- Turns an eight-place tool disc on top of a hollow post; a gear motor below drives it.
- Datum: the post's lower end, heights upward.
- Bearings 6205 (25 bore, 15 wide) sit at 0 to 15 and 320 to 335, pressed on.
- A hub, 25 bore, stands on the upper bearing up to 420. It slides on and is held by a 6 mm cross pin at 400.
- The motor's hollow shaft, 20 bore with a 6 mm keyway, is open from -68 to -24. The key is 6 x 6 x 28.
- Torque: 28 N m, 80 at peak.
- Worst imbalance: four 5 kg tools side by side at radius 240, about 31 N m of bending.
- Indoors, dusty; bearings greased for life.
- 30 a year.

All the seats are round and on one line, so this is a turned bar, 485 long. Both bearings and the hub have a 25 bore, so one diameter runs nearly all the way and only the fit changes. Up to 335 it is 0.01 over, for the pressed bearings; above that it is 0.02 under, so the hub slides on.

Below the datum it steps down to 20 for the motor and ends at -65, 3 short of the bore's floor. The keyway, 3.5 deep, runs from -59 to -31, wholly inside the motor's bore.

Bending is mild: 31,000 / 1534 mm³ = 20 MPa. The key decides the steel. At 80 N m it pushes with 8 kN on a flank 22 long and 3 high at the shaft's edge, about 120 MPa at every hard start and stop, so I choose C45 over mild steel.

Both ends have a 1 mm chamfer: the upper one leads the top bearing and the hub on, the lower one enters the motor's bore.

The model, in OpenSCAD:

```openscad
// Magazine axle.

$fn = 96;

eps = 0.01;
play = 0.05;
bearing_fit = 0.01;
slip = 0.02;
mast_l = 335;
bearing_d = 25;
hub_boss_l = 85;
axle_end = 20;
axle_drop = 65;
key = [6, 28];  // DIN 6885 key
key_depth = 3.5;
pin_d = 6;
pin_z = 65;
end_chamfer = 1;

axle_top = mast_l + hub_boss_l;
key_z = key[1] / 2 + 6 - axle_drop;

module shaft() {
    r_top = (bearing_d - slip) / 2;
    r_mast = (bearing_d + bearing_fit) / 2;
    r_end = (axle_end - play) / 2;

    rotate_extrude()
        polygon([
            [0, -axle_drop],
            [r_end - end_chamfer, -axle_drop],
            [r_end, -axle_drop + end_chamfer],
            [r_end, 0],
            [r_mast, 0],
            [r_mast, mast_l],
            [r_top, mast_l],
            [r_top, axle_top - end_chamfer],
            [r_top - end_chamfer, axle_top],
            [0, axle_top]
        ]);
}

module pin_hole() {
    translate([0, 0, mast_l + pin_z])
        rotate([0, 90, 0])
            cylinder(d = pin_d, h = bearing_d + 2, center = true);
}

module keyway() {
    travel = (key[1] - key[0]) / 2;

    // stops short of the mast's shoulder, open to the outside of the axle end
    translate([axle_end / 2 - key_depth, 0, key_z])
        rotate([90, 0, 90])
            linear_extrude(key[0])
                hull()
                    for (y = [-travel, travel])
                        translate([0, y])
                            circle(d = key[0]);
}

difference() {
    shaft();
    pin_hole();
    keyway();
}
```
